A micro servo raises a small robot arm through a pair of gears, and this is the driving one. Distances run along the output from the end of the servo's collar: the arm's gear, module 1 with 32 teeth at 20°, lies 30 mm away from 0 to 6 mm; the servo's horn has a Ø7.2 hub from 0.5 to 4.2 mm and an arm from 2.7 to 4.2, 6 mm wide at the axis and tapering to a Ø3.8 tip that ends 16.5 mm from the axis, but clipped 10 mm from the axis; the shaft ends at 3 mm and takes an M2.5 × 6 screw with a Ø5 head and a locking patch. The servo stalls at 0.22 N m, pupils will stall it often, and 200 gears are needed each year for rooms of up to 40 °C.

Centres of 30 mm at module 1 call for 60 teeth in all, which leaves 28 here. The stalled servo puts 0.22 / 0.014 = 16 N on a tooth. The gears share 5.6 mm of face, and the tooth is 1.7 mm thick at its root, 2.25 mm below the tip. One tooth loaded at its tip thus sees 6 × 16 × 2.25 / (5.6 × 1.7²) = 13 MPa there, which printed PLA, at some 40 MPa, still bears, so no bought metal gear is needed.

The gear starts 0.4 mm off the collar. Its horn pocket is 3.8 mm deep and ends 2.5 mm inside the tooth roots. Three ribs at the hub and two at the arm's end bite 0.04 mm into the horn and take out the play. The 2.2 mm of PLA left above the horn is clamped by the shaft screw, with 2.6 mm of thread, and the screw's patch keeps it from backing out as the PLA creeps.

Printed teeth vary, so the pair gets 0.25 mm of backlash, and the tooth ends are chamfered. The gear is printed flat with the pocket upward, so the layers lie in the plane in which the teeth bend.

The model, in build123d:

```python
"""Shoulder pinion: z = 0 is its face toward the servo, 0.4 mm from the end of the collar, and z points away from the servo."""

from math import acos, atan, cos, degrees, pi, radians, sin, tan
from build123d import *

RUN = 0.3  # from the horn back to the start of each rib's ramp
FLOAT = 0.4  # from the servo's collar to the gear
PASS = 0.6  # from the horn to each rib's back, inside the pocket's wall
SEAT = 0.2  # a side, round the horn between its ribs
LEAD_IN = 0.4
TOOTH_END = 0.3
RIB_W, RIB_BITE, RIB_RAMP = 1.5, 0.04, 0.8
HUB_RIBS = (75, 180, 285)
HORN_HUB_D, HORN_TIP_D, HORN_ROOT_W = 7.2, 3.8, 6
HORN_TOP = 4.2
HORN_LONG = 16.5
HORN_PINION = 10
HORN_FLANK = HORN_LONG - HORN_TIP_D / 2  # where the straight flanks end
HORN_POCKET = HORN_TOP - FLOAT
HORN_CLEAR = 2.9
SHOULDER_MODULE = 1
PINION_TEETH = 28
SHOULDER_FACE = 6
SHOULDER_BACKLASH = 0.25
LOW = (Align.CENTER, Align.CENTER, Align.MIN)


def polar(r, angle, about=(0, 0)):
    return about[0] + r * cos(radians(angle)), about[1] + r * sin(radians(angle))


def spur_gear(module, teeth, backlash, face, first=0, span=(0, 360)):
    """Involute teeth of 20 degrees with chamfered ends, on their root circle: one at the angle first, and only those within span."""
    pitch = module * teeth / 2
    base, root, tip = pitch * cos(radians(20)), pitch - 1.25 * module, pitch + module

    def half(r):
        involute = [tan(a) - a for a in (radians(20), acos(min(base / r, 1)))]
        return degrees((pi * module - backlash) / 4 / pitch + involute[0] - involute[1])

    angles = [first + k * 360 / teeth for k in range(teeth)]
    with BuildSketch() as tooth:
        with BuildLine():
            for way in (1, -1):
                flank = [polar(r, way * half(r)) for r in (base, pitch, tip)]
                ThreePointArc(*flank)
                Line(polar(root - module / 4, way * half(base)), flank[0])
            Line(polar(tip, half(tip)), polar(tip, -half(tip)))
            Line(polar(root - module / 4, half(base)), polar(root - module / 4, -half(base)))
        make_face()
    with BuildPart() as gear:
        with BuildSketch():
            Circle(root)
            with Locations(*[Rot(0, 0, a) for a in angles if (a - span[0]) % 360 <= span[1] - span[0]]):
                add(tooth.sketch)
        extrude(amount=face)
        with BuildSketch(Plane.XZ):
            for z, way in ((0, 1), (face, -1)):
                Polygon((tip - TOOTH_END, z), (tip + TOOTH_END, z), (tip + TOOTH_END, z + 2 * way * TOOTH_END), align=None)
        revolve(axis=Axis.Z, mode=Mode.SUBTRACT)
    return gear.part


def horn_outline(reach, grow=0):
    """Hub and tapered arm along +x; a short horn is the long one clipped."""
    root, tip = HORN_ROOT_W / 2 + grow, HORN_TIP_D / 2 + grow
    with BuildSketch() as outline:
        Circle(HORN_HUB_D / 2 + grow)
        with BuildLine():
            Polyline((HORN_FLANK, tip), (0, root), (0, -root), (HORN_FLANK, -tip))
            ThreePointArc((HORN_FLANK, -tip), (HORN_FLANK + tip, 0), (HORN_FLANK, tip))
        make_face()
        if reach < HORN_LONG:
            split(bisect_by=Plane.YZ.offset(reach + grow), keep=Keep.BOTTOM)
    return outline.sketch


def rib_section(length):
    """A rib that bites into a face on x = 0, from a wall on the +x side; it runs along y, with a ramp at y = 0."""
    with BuildSketch() as section:
        Polygon((-RIB_BITE, RIB_RAMP), (RUN, 0), (PASS, 0), (PASS, length), (-RIB_BITE, length), align=None)
    return section.sketch


def horn_pocket(reach, depth=HORN_POCKET):
    """Seat for a horn, rising from the face on z = 0 that looks at the servo: three ribs grip the hub, and two the end of the arm."""
    taper = (HORN_ROOT_W - HORN_TIP_D) / 2 / HORN_FLANK
    x = min(reach, HORN_FLANK) - RIB_W / 2
    with BuildPart() as rib:
        extrude(Plane.XZ * rib_section(depth - LEAD_IN), RIB_W / 2, both=True)
    with BuildPart() as pocket:
        extrude(horn_outline(reach, SEAT), depth)
        Cone(HORN_HUB_D / 2 + SEAT + LEAD_IN, HORN_HUB_D / 2 + SEAT, LEAD_IN, align=LOW)
        hub = [Rot(0, 0, angle) * Pos(HORN_HUB_D / 2, 0, LEAD_IN) for angle in HUB_RIBS]
        flanks = [Pos(x, way * (HORN_ROOT_W / 2 - taper * x), LEAD_IN) * Rot(0, 0, way * (90 - degrees(atan(taper)))) for way in (1, -1)]
        with Locations(*hub, *flanks):
            add(rib.part, mode=Mode.SUBTRACT)
    return pocket.part


with BuildPart() as pinion:
    add(spur_gear(SHOULDER_MODULE, PINION_TEETH, SHOULDER_BACKLASH, SHOULDER_FACE))
    add(horn_pocket(HORN_PINION), mode=Mode.SUBTRACT)
    Hole(HORN_CLEAR / 2)

result = pinion.part
```
